At the front end of an embroidery machine's main shaft, this part turns rotation into the needle's up-and-down motion.

- Datum: front face of the shaft's bearing, on the shaft axis.
- Shaft: 15 mm, ends 17.8 mm ahead of the datum. A conical dimple for a cone-point screw lies 7.3 mm ahead, on the side of the throw.
- The bearing's inner ring is 20.4 mm across. Three screw heads, 2.2 mm high, stand round it on a 39 mm circle.
- Output: a 6 mm pin at 12 mm throw. It carries a 5 mm thick rod end whose rear face runs 19.1 mm ahead of the datum.
- Load: up to 200 N at the pin, reversing, at 1,000 rpm.
- Balance at least the pin and rod end, about 10 g.
- Room: 28 mm radius, up to the hub of a small cam beside the crank's front end.
- 150 a year.

The pin needs a tight hole only 1.5 mm from the shaft's bore, under a reversing load, so I mill the crank from 42CrMo4.

It is 18.8 mm long, which leaves the rod 0.3 mm of play. The pin is pressed 7 mm into the front. Behind it an M5 cone-point screw enters from the throw side and sits in the shaft's dimple, so it drives and times the crank together. With 200 N at 12 mm the torque is 2.4 N m, or 320 N at the shaft's surface.

A 20 mm boss, 3.5 mm high, bears on the inner ring alone and lifts the body over the screw heads.

The body is a 34 mm disc set 4 mm away from the pin, tapering toward it. The offset gives roughly 300 g mm with the screw in, against 120 for pin and rod end. The surplus takes a little of the needle drive's shake.

CAD program (CadQuery, mm):

```python
"""Crank. Its pin lies toward +X and its balance weight toward -X; z runs forward from the bearing."""

from math import acos, cos, sin
import cadquery as cq

SHAFT_D = 15
PIN_FIT = 0.02
LEAD_IN = 0.3
REAMER_ROOM = 0.55
BULKHEAD_Y = (78, 90)
CRANK_THROW = 12
PIN_D = 6
LINK_T = 5
SIDE_PLAY = 0.3
DRIVER_Y = (36.5, 42)
CRANK_BOSS = 3.5
LINK_Y = DRIVER_Y[1] + SIDE_PLAY
ROCKER_Y = (LINK_Y + LINK_T + SIDE_PLAY, LINK_Y + LINK_T + SIDE_PLAY + 6)
ROD_Y = ROCKER_Y[1] + SIDE_PLAY
CRANK_Y = ROD_Y + LINK_T + SIDE_PLAY


def lever(plane, a, ra, b, rb):
    """Two circles and their tangents."""
    spread = acos((ra - rb) / (b - a))
    u, v = cos(spread), sin(spread)
    return (
        plane.moveTo(a + ra * u, ra * v)
        .lineTo(b + rb * u, rb * v)
        .threePointArc((b + rb, 0), (b + rb * u, -rb * v))
        .lineTo(a + ra * u, -ra * v)
        .threePointArc((a - ra, 0), (a + ra * u, ra * v))
        .close()
    )


CRANK_SEAT = 7.3

length = BULKHEAD_Y[0] - CRANK_Y
web = lever(cq.Workplane("XY", origin=(0, 0, CRANK_BOSS)), -4, 17, CRANK_THROW + 1, 6.5).extrude(length - CRANK_BOSS)
boss = cq.Workplane("XY").circle(10).extrude(CRANK_BOSS)

# Reamed under size, for a pin that is pressed in. The blind seat stands on a deeper pilot hole.
seat_d = round(PIN_D - PIN_FIT, 2)
pilot_d = round(seat_d - 0.2, 1)
part = (
    web.union(boss)
    .faces(">Z")
    .workplane(origin=(0, 0, 0))
    .cskHole(SHAFT_D, SHAFT_D + 2 * LEAD_IN, 90)
    .pushPoints([(CRANK_THROW, 0)])
    .cskHole(seat_d, seat_d + 2 * LEAD_IN, 90, depth=7)
    .pushPoints([(CRANK_THROW, 0)])
    .hole(pilot_d, 7 + REAMER_ROOM)
)

tap = cq.Workplane("YZ").center(0, CRANK_SEAT).circle(5 / 2).extrude(CRANK_THROW + 7.5)

result = part.cut(tap)
```
